Needed: 1,600 a year of the inboard end of a suspension arm, for a delivery vehicle of 750 kg laden. The arm swings on a fixed shaft, from 13° down to 10° up.

Measure from the middle of the swing axis. Two steel legs, 20 mm tubes, come from a ball joint 220 mm outboard; their centrelines meet the axis 108 mm to either side. Each end holds a bought polyurethane bush, 26.4 mm in outside diameter and 30 mm long, with a flange 32 mm across and 3 mm thick. The part, with both flanges, turns between two thrust faces 256 mm apart and may have up to 0.5 mm of end play.

In a 0.8 g stop the ball joint is pulled fore and aft with 5 kN. That loads each bush with 5 kN across the axis, and one flange with 5 kN along it. Spray and road salt reach the part.

A plain length of drawn steel tube does the whole job. S355 welds to the legs, and a drawn bore needs no machining for a soft bush, so the tube is only sawn a little long, and faced square at both ends once the legs are welded on, because the welds shorten and bend it by some tenths of a millimetre. Bare S355 would rust in the salt: after facing, the arm is painted with the bore and both end faces masked, and these get a film of rust-proofing wax before the bushes are pressed in.

- **Bore, 26 mm:** it squeezes the 26.4 mm bush by 0.4 mm.
- **Outside, 32 mm:** it matches the bush's flange, so the full 3 mm wall backs it. 5 kN on 273 mm² is 18 MPa.
- **Length, 249.6 mm:** with two 3 mm flanges it leaves 0.4 mm of play between the thrust faces. A tube 0.1 mm shorter already reaches the limit of 0.5 mm, and one 0.4 mm longer has no play left. A saw doesn't surely hold that, so the ends are faced to between 249.5 and 249.9 mm.

The bushes' middles come to lie 110 mm from the centre, and the legs' centrelines meet the axis at 108 mm. Each leg pushes almost straight into its bush, so the tube between them is hardly bent. Across the axis, 5 kN over 26 × 30 mm presses the bore with 6.4 MPa.

The model, in CadQuery:

```python
"""Pivot tube."""

import math
import cadquery as cq

BALL = 86
CASTER = 4
BAY = 280
BALL_X = round(BALL * math.sin(math.radians(CASTER)), 2)
PIVOT_D = 32
BUSH_D = 26
BUSH_FLANGE = 3
SEAT_FLOOR = 3.5
SEAT_RIM = 2.5
PIVOT_L = BAY - 2 * (BALL_X + BUSH_FLANGE + SEAT_FLOOR + SEAT_RIM) - 0.4

outside = PIVOT_D
bore = BUSH_D

result = (
    cq.Workplane("XY", origin=(0, 0, -PIVOT_L / 2))
    .circle(outside / 2)
    .circle(bore / 2)
    .extrude(PIVOT_L)
)
```
